- Lid over the circuit board in a robot's forearm, which also guides the arm's cable harness.
- x from the elbow axis, z from the pocket's rim.
- Rim outline: 32 wide from x = 60 to 72, widening to 66 at 100, ending at 132. M3 threads at x = 116, 27 to either side.
- Harness: 14 mm, soft braid, along the middle at z = 26.5. It is laid in last, with its plugs on, except for the one on the 7 mm cable.
- From it a 7 mm cable goes down to the board at x = 115. Its plug's housing goes on after the cable is drawn in.
- Two 6 mm leads, already plugged, leave forward at x = 132, 14 to either side, z = 8.6.
- When the elbow folds, a plate sweeps 2 mm above the rim, as far as x = 70.
- 150 a year.

Three cable paths and a sweeping plate make a shape with undercuts, which at 150 a year is a job for sintered PA12.

The flange follows the rim and is 1.6 mm thick, which passes under the plate with 0.4 to spare. The hump over the board starts only at x = 75, out of its reach. It has a 2 mm roof, a little more at its ends, and widens with the forearm; its side walls go from 2.5 mm at the elbow end to 1.7 at the front.

Since the harness comes last with its plugs on, it can't be threaded. It is pressed from above into an open eye, 12 mm long: 15 mm bore, 9.8 mm mouth, which the soft braid squeezes through and doesn't leave by itself. A 20 x 9 slot behind the eye lets the 7 mm cable down. The board is out of reach once the hood is on, so this cable comes first: it is drawn through the slot, gets its plug's housing and is plugged in before the hood is set down. Only then is the harness pressed into the eye.

The two leads are already in place when the hood goes on. So their openings in the front wall are notches, 9 wide and open at the rim, and the hood is simply set down over them. Two M3 screws hold it.

The model, in CadQuery:

```python
"""Forearm hood. It closes the root's pocket and carries the harness; z = 0 is its rim."""

import cadquery as cq

CLEARANCE = {2: 2.4, 2.5: 2.9, 3: 3.4, 4: 4.5, 5: 5.5, 6: 6.6, 8: 9}  # ISO 273 medium
YOKE_GAP = 28
YOKE_T = 17
LUG_END = 60
LUG_HALF = 16
LUG_H = 26
HARNESS_D = 14
FEED_LEAD_D = 7
LEAD_D = 6
CABLE_ROOM = 1
HARNESS_Z = YOKE_GAP + YOKE_T + (HARNESS_D + CABLE_ROOM) / 2
ROOT_X = (72, 100, 132)
FORK_IN = 33
HOOD_HOLES = [(116, -27), (116, 27)]
HOOD_PORT = (14, 8.6)


def mirrored(half):
    """The corners of an outline that is symmetric about its first axis."""
    return half + [(x, -y) for x, y in reversed(half)]


def arch(x, half, high, radius):
    """A section across the hood, with its two upper corners rounded."""
    return (
        cq.Workplane("YZ", origin=(x, 0, 0))
        .moveTo(-half, 0)
        .lineTo(half, 0)
        .lineTo(half, high - radius)
        .tangentArcPoint((half - radius, high), relative=False)
        .lineTo(radius - half, high)
        .tangentArcPoint((-half, high - radius), relative=False)
        .close()
        .val()
    )


neck, flare, end = ROOT_X
crest, eye = HARNESS_Z - LUG_H, HARNESS_D / 2 + 3


def dome(inset):
    sections = [
        arch(x, half - inset, high - inset, 7 - inset)
        for x, half, high in (
            (neck + 3 + inset, 11, crest - 10),
            (flare - 6, 16, crest - 7.5),
            (end - 2 - inset, 23, crest - 10.5),
        )
    ]
    return cq.Workplane(obj=cq.Solid.makeLoft(sections))


flange = (
    cq.Workplane("XY")
    .polyline(mirrored([(LUG_END, LUG_HALF), (neck, LUG_HALF), (flare, FORK_IN), (end, FORK_IN)]))
    .close()
    .extrude(1.6)
    .edges(cq.selectors.BoxSelector((neck - 1, -LUG_HALF - 1, 0), (neck + 1, LUG_HALF + 1, 1.6)))
    .fillet(10)
)

# the eye, into which the harness is pressed from above
harness_eye = (
    cq.Workplane("XY", origin=(flare - 12, 0, crest - 9))
    .box(12, 2 * eye, eye + 9, centered=(False, True, False))
    .edges("|X and >Z")
    .fillet(eye - 1)
    .cut(
        cq.Workplane("YZ", origin=(flare - 12, 0, crest))
        .circle((HARNESS_D + CABLE_ROOM) / 2)
        .extrude(12)
    )
    .cut(
        cq.Workplane("XY", origin=(flare - 12, 0, crest))
        .box(12, 2 * 0.35 * HARNESS_D, eye, centered=(False, True, False))
    )
)

# its branch to the forearm board
branch = (
    cq.Workplane("XY", origin=(flare + 10.5, 0, 4))
    .slot2D(20, FEED_LEAD_D + 2 * CABLE_ROOM)
    .extrude(crest)
)

# it is set down over the leads to the wrist's joints
port_w = LEAD_D + 3 * CABLE_ROOM
ports = (
    cq.Workplane("YZ", origin=(end, 0, 0))
    .pushPoints([(-HOOD_PORT[0], 0), (HOOD_PORT[0], 0)])
    .slot2D(2 * HOOD_PORT[1] + port_w, port_w, 90)
    .extrude(-6)
)

screw_holes = cq.Workplane("XY").pushPoints(HOOD_HOLES).circle(CLEARANCE[3] / 2).extrude(1.6)

result = (
    flange.union(dome(0))
    .cut(dome(2))
    .union(harness_eye)
    .cut(branch)
    .cut(ports)
    .cut(screw_holes)
)
```
